A robot arm stands on a hollow square column, and this part joins the two. Take the top face as z = 0 and the column's axis as centre.

Above: the arm's round foot, 190 mm across, with 8.5 mm holes through 14 mm thick lugs on a 170 mm circle, at 45° to the sides, for M8 x 25 screws. Two 8 mm dowels on the same circle, on the y axis, place it; they may stand out 8 mm.

Below: the column, 178 mm square with 5 mm walls and M8 threads at x, y = ±80.

On the +y side a cable bracket is held by two M5 screws at x = ±50, z = -7.5.

The arm can tip with 420 N m in any direction. People touch the edges. Indoors; 1,000 a year.

A flat piece with holes from above and two from the side is quickest milled from 6061-T6 plate; nothing in its shape repays a casting tool.

When the arm tips over a corner, 420 / 0.170 = 2.5 kN pulls on a single foot screw. The plate is 15 mm thick, so the M8 screws have 11 mm of thread after the foot's lugs. They sit about 24 mm inside the column's walls, so the plate hardly bends.

The column's screws lie outside the foot, in the corners, and stay within reach when the arm is on. Their heads are sunk 8.5 mm, which keeps the top flush. The dowel holes are 0.02 mm under size, so the dowels stay in the plate.

The outline is 190 mm square, as wide as the foot, with 4 mm corners. The top and bottom edges have a 0.3 mm chamfer for the hand.

The part in CadQuery (millimetres):

```python
"""Pedestal top. Here z = 0 is the underside; the brief's z = 0, the top face, lies at z = 15."""

import cadquery as cq

PITCH = {3: 0.5, 4: 0.7, 5: 0.8, 6: 1, 8: 1.25}  # ISO 261 coarse
CLEAR = {3: 3.4, 4: 4.5, 5: 5.5, 6: 6.6, 8: 9}  # ISO 273 medium
EDGE_BREAK = 0.3  # on cut edges that a hand meets; pieces whose edges no cutter follows are tumbled
FOOT_CIRCLE = 170
DOWEL_D = 8
DOWEL_DEPTH = 9
PEDESTAL_W = 190
PEDESTAL_PLATE = 15
COLUMN_SCREWS = 160
HEAD_SINK = 8.5


def blind_hole(d, depth, drill, drill_depth):
    """The room of a reamed or tapped blind hole, with its mouth at z = 0 and the drill's point below."""
    return (
        cq.Workplane("XZ")
        .polyline([
            (0, 0),
            (d / 2, 0),
            (d / 2, -depth),
            (drill / 2, -depth),
            (drill / 2, -drill_depth),
            (0, -drill_depth - 0.3 * drill),
        ])
        .close()
        .revolve(360, (0, 0, 0), (0, 1, 0))
        .val()
    )


dowel = blind_hole(DOWEL_D - 0.02, DOWEL_DEPTH - 1, 7.8, DOWEL_DEPTH)
thread = blind_hole(5, 11, 4.2, 11 + 3 * PITCH[5])

top = cq.Workplane("XY", origin=(0, 0, PEDESTAL_PLATE))
back = cq.Workplane(cq.Plane(origin=(0, PEDESTAL_W / 2, PEDESTAL_PLATE / 2), xDir=(1, 0, 0), normal=(0, 1, 0)))

plate = (
    cq.Workplane("XY")
    .rect(PEDESTAL_W, PEDESTAL_W)
    .extrude(PEDESTAL_PLATE)
    .edges("|Z")
    .fillet(4)
    .faces("|Z")
    .edges()
    .chamfer(EDGE_BREAK)
)

# column screws
plate = (
    plate.copyWorkplane(top)
    .rarray(COLUMN_SCREWS, COLUMN_SCREWS, 2, 2)
    .cboreHole(CLEAR[8], 14, HEAD_SINK)
)

# foot bolts
plate = plate.copyWorkplane(top).polarArray(FOOT_CIRCLE / 2, 45, 360, 4).hole(8)

# dowels
plate = (
    plate.copyWorkplane(top)
    .pushPoints([(0, FOOT_CIRCLE / 2), (0, -FOOT_CIRCLE / 2)])
    .cutEach(lambda loc: dowel.moved(loc), True)
)

# chain bracket
plate = (
    plate.copyWorkplane(back)
    .pushPoints([(-50, 0), (50, 0)])
    .cutEach(lambda loc: thread.moved(loc), True)
)

result = plate
```
